This flap keeps fingers off six power screws in an open drive and carries a 47 x 8 mm legend; it opens by fingernail, holds at 100°, clicks shut, and 20,000 are made a year. From the middle of its hinge axis (y rear, z up), sprung ears 48.5 mm apart have 2 mm holes on the axis, each with a groove 2.2 wide and 0.5 deep running up from it and a recess that ramps in from y 1.4 and is 0.5 deep at y 2.3 to 3.7, and the flap rests on ribs at z 0, which are cut down to z -3.6 ahead of y 3.4. A sprung tongue at x 20.6 has its face at y 10.6 and a window 2.6 wide from z -1 to -2.7; screw heads at y 5 reach z -3.4 and rise 2 mm when loosened, and capacitors stand at y 15. A notch 12 wide and 1.5 deep in the terminal's rear wall, at x 4.1 between two round capacitors, lets a fingernail in under the flap's rear edge.

Snap features that are worked for years, next to mains, call for a tough, flame-rated plastic: PC V0, moulded 1.2 mm thick.

The flap is 48 mm long, to turn freely between the ears. Its pins are the ends of a 1.8 mm bead under the flap, bevelled below so that a push from above spreads the ears. The rear edge lies 11.4 mm from the axis and passes the capacitors by 3.5 mm.

A pip 0.55 mm high stands on each end, 2 to 3.1 mm behind the axis. Shut, it rests in the ear's recess. At 100° it has swung to a point straight above the axis, where it drops into the groove and holds the flap up.

At x 20.6 a nose hangs down, with a 0.55 mm barb for the window. The barb is ramped both ways, so a fingernail can pull it out again. The front edge turns down 1.6 mm as a lip, rounded to clear loosened screws.

CAD program (build123d, mm):

```python
"""Terminal cover. A flap about its own x axis; the ears spring apart to take its pins and to let its pips pass."""

from build123d import *

def row(count, pitch, y=0, x=0):
    """Evenly spaced points along x, centred on (x, y)."""
    return [(x + (k - (count - 1) / 2) * pitch, y) for k in range(count)]


POLES = ("L", "N", "U", "V", "W", "FG")
POLE_PITCH = 8.25
RIB_T = 1.2
POLE_ROW = row(len(POLES), POLE_PITCH)
BAYS_L = len(POLES) * POLE_PITCH - RIB_T
TERMINAL_REAR = 6.9
PIVOT_Y, PIVOT_D, PIVOT_PLAY, PIVOT_REACH, EAR_R = -5, 2, 0.2, 1.3, 2.8
PIVOT_BEVEL = 0.9
PIP_Y, PIP_W, PIP_H, PIP_CREST, PIP_RAMP = 2, 1.1, 0.55, 0.9, 1  # a pip on each end of the cover clicks into the ear's groove and holds it open
COVER_L, COVER_T, COVER_REAR, COVER_LIP, LIP_R = BAYS_L - 0.3, 1.2, 6.4, 1.6, 1
GUSSET_T, GUSSET_H = 0.7, PIP_CREST + PIP_RAMP
BAY_REAR = TERMINAL_REAR - RIB_T - 0.1
CATCH_X = POLE_ROW[-1][0]
NOSE_W = 1.6
NOSE_BARB = 0.55
CATCH_BAR = 1
NOSE_TIP = (-0.7, -3.3)  # it swings in ahead of the tongue, so that only the ramp meets it

rear, end, tip, pin_r = COVER_REAR - PIVOT_Y, COVER_L / 2, BAYS_L / 2 + PIVOT_REACH, (PIVOT_D - PIVOT_PLAY) / 2
with BuildPart() as cover:
    with BuildSketch(Plane.YZ) as section:
        Polygon((-EAR_R, -COVER_LIP), (COVER_T - EAR_R, -COVER_LIP), (COVER_T - EAR_R, 0), (rear, 0), (rear, COVER_T), (-EAR_R, COVER_T), align=None)
        fillet(section.vertices().group_by(Axis.Y)[-1].sort_by(Axis.X)[0], COVER_T)
        fillet(section.vertices().group_by(Axis.Y)[0].sort_by(Axis.X)[0], LIP_R)  # clears the loosened screws
    extrude(amount=end)
    with BuildSketch(Plane.YZ.offset(end)):  # a gusset ties each pin to the lip
        Polygon((COVER_T - EAR_R, -COVER_LIP), (PIP_Y, -GUSSET_H), (PIP_Y + PIP_W, -GUSSET_H), (PIP_Y + PIP_W, 0), (COVER_T - EAR_R, 0), align=None)
    extrude(amount=-GUSSET_T)
    with BuildSketch(Plane.YZ):  # the pins are the ends of a bead under the flap
        Circle(pin_r)
    extrude(amount=tip)
    with BuildSketch(Plane.XZ), Locations((tip, 0)):
        Polygon((0, 0), (-2 * PIVOT_BEVEL, -2 * pin_r), (0, -2 * pin_r), align=None)
    extrude(amount=PIVOT_D, both=True, mode=Mode.SUBTRACT)
    with BuildSketch(Plane.XZ.offset(-PIP_Y)), Locations((end, 0)):
        Polygon((0, -GUSSET_H), (PIP_H, -PIP_CREST), (PIP_H, 0), (0, PIP_RAMP), align=None)
    extrude(amount=-PIP_W)
    mirror(about=Plane.YZ)
    with BuildSketch(Plane.YZ.offset(CATCH_X)), Locations((BAY_REAR - PIVOT_Y, 0)):  # a nose whose barb is ramped both ways
        Polygon((-COVER_T, 0), (-COVER_T, NOSE_TIP[1]), NOSE_TIP, (NOSE_BARB, -CATCH_BAR - NOSE_BARB - 0.2),
                (NOSE_BARB, -CATCH_BAR - NOSE_BARB), (0, -CATCH_BAR), (0, 0), align=None)
    extrude(amount=NOSE_W / 2, both=True)

result = cover.part
```
